Four places along the flanks of a walking robot's body need closing against fingers and dust. They mirror each other about both horizontal axes. Forty pieces a year, used indoors. For the place at positive x and y, in mm from the body's centre:
- The floor plate's top and the deck's underside are 36.5 apart. Both plates end in a hollow arc of radius 50 about (59.1,110.9).
- Tapping screws, 2 x 6, come from above and from below at (74.8,58.0) and (20,67.5), each reaching 4 past the plate.
- The floor plate has pegs, 3 across and 2.4 high, at (49.8,58.2) and (21.9,72.4).
- Servo cases, 32 wide, stand at both ends: one centred on x = 0, the other on a line through (111,70) at 50° to x.
- The deck rests on each case with a pad, 33.3 wide on the case's centre line, which hangs 4.5 below the deck's underside.
- The wall helps to hold the two plates apart; it carries no other load.

Mirrored places would normally need two hands of wall. Making the piece the same at top and bottom avoids that: turned over, it fits the mirrored place, so one print serves all four.

It is a 2.4 mm band that follows the plates' arc, 0.5 mm inside their edge, and thickens to a post beside each servo. The posts stay 0.8 mm clear of the cases and 0.15 mm clear of the deck's pads. Each has a 1.7 mm pilot hole, 6 mm deep, at both ends, where the tapping screws form their own thread. Two ribs, 6.4 mm across, run the full height, with a 3.6 mm socket at each end for the pegs; only the lower sockets are in use.

PETG is tough enough to take these screws. The wall is printed standing on its edge, so the layers follow the curve and the outer face comes out smooth without supports.

The part in CadQuery (millimetres):

```python
"""Side wall."""

import math
import cadquery as cq

HIPS = [(111, 70, 50), (0, 100, 90)]  # the hips on either side of this wall
M2_CLEAR = 2.4
M2_PILOT = 1.7
PILOT_DEPTH = 6
FIT = 0.3
SERVO_FLANGE = 16
ARM_TIP, ARM_HALF, SIDE_R = -19, 19, 50
DECK_UNDER = 20.5
PAD_END = -40
WALL_T, WALL_INSET, POST_U, POST_V, POST_D = 2.4, 0.5, -32.5, 20, 6.4
PEG_D, PEG_H, PEG_INSET, SIDE_PEGS = 3, 2.4, 3.5, (10, 44)  # two pegs locate each wall, at these angles round its scallop
SIDES = (1, -1)
ARMS = [
    cq.Plane(
        origin=(x, y, 0),
        xDir=(math.cos(math.radians(angle)), math.sin(math.radians(angle)), 0),
        normal=(0, 0, 1),
    )
    for x, y, angle in HIPS
]
WALL_H = DECK_UNDER + SERVO_FLANGE


def on_arm(arm, u, v):
    """A point given from a hip's axis, in the body's plan."""
    return arm.toWorldCoords((u, v, 0)).toTuple()[:2]


POSTS = [on_arm(arm, POST_U, s * POST_V) for arm, s in zip(ARMS, SIDES)]
TIPS = [on_arm(arm, ARM_TIP, v) for arm in ARMS for v in (-ARM_HALF, ARM_HALF)]


def scallop():
    """Centre of the hollow edge between the two arms."""
    (ax, ay), (bx, by) = TIPS[1], TIPS[2]
    length = math.dist(TIPS[1], TIPS[2])
    rise = math.sqrt(SIDE_R ** 2 - length ** 2 / 4) / length
    return (ax + bx) / 2 + (by - ay) * rise, (ay + by) / 2 - (bx - ax) * rise


def wall_pegs():
    """Where the two pegs under the wall stand."""
    x, y = scallop()
    reach = SIDE_R + PEG_INSET
    return [
        (x - reach * math.sin(math.radians(angle)), y - reach * math.cos(math.radians(angle)))
        for angle in SIDE_PEGS
    ]


def body():
    """The body between the two arms, with the scallop taken out."""
    hollow = cq.Workplane("XY").moveTo(*scallop()).circle(SIDE_R + WALL_INSET).extrude(WALL_H / 2, both=True)
    return cq.Workplane("XY").polyline([(0, 0), *TIPS]).close().extrude(WALL_H / 2, both=True).cut(hollow)


def wall():
    """The wall between the arms: a band along the scallop, thickened to a post beside each servo."""
    band = (
        cq.Workplane("XY")
        .moveTo(*scallop())
        .circle(SIDE_R + WALL_INSET + WALL_T)
        .extrude(WALL_H / 2, both=True)
    )
    for arm, s in zip(ARMS, SIDES):
        post = (
            cq.Workplane(arm)
            .moveTo(POST_U, s * POST_V)
            .circle(POST_D / 2)
            .extrude(WALL_H / 2, both=True)
            .moveTo((POST_U + ARM_TIP) / 2, s * POST_V)
            .rect(ARM_TIP - POST_U, POST_D)
            .extrude(WALL_H / 2, both=True)
            .moveTo(POST_U, s * (POST_V + 1.5 * POST_D))
            .rect(POST_D, 3 * POST_D)
            .extrude(WALL_H / 2, both=True)
        )
        band = band.union(post)
    band = band.intersect(body())
    for arm in ARMS:
        pad = (
            cq.Workplane(arm)
            .moveTo(PAD_END / 2, 0)
            .rect(-PAD_END, 2 * POST_V - POST_D)
            .extrude(WALL_H / 2, both=True)
        )
        band = band.cut(pad)

    # the outer wire alone, so that no gap is left between band and post
    outline = band.faces("<Z").val().outerWire()
    return (
        cq.Workplane("XY", origin=(0, 0, -WALL_H / 2))
        .add(outline)
        .toPending()
        .extrude(WALL_H)
        .edges("|Z")
        .filter(lambda e: min(math.dist(e.Center().toTuple()[:2], tip) for tip in TIPS) < POST_D / 2)
        .fillet(0.6)
    )


peg_posts = (
    cq.Workplane("XY")
    .pushPoints(wall_pegs())
    .circle(POST_D / 2)
    .extrude(WALL_H / 2, both=True)
    .intersect(body())
)
panel = wall().union(peg_posts)

for s in SIDES:
    end = cq.Plane(origin=(0, 0, s * WALL_H / 2), xDir=(1, 0, 0), normal=(0, 0, s))
    panel = (
        panel.copyWorkplane(cq.Workplane(end))
        .pushPoints([(x, s * y) for x, y in POSTS])
        .cskHole(M2_PILOT, M2_CLEAR, 90, PILOT_DEPTH)
        .pushPoints([(x, s * y) for x, y in wall_pegs()])
        .hole(PEG_D + 2 * FIT, PEG_H + 2 * FIT)
    )

result = panel
```
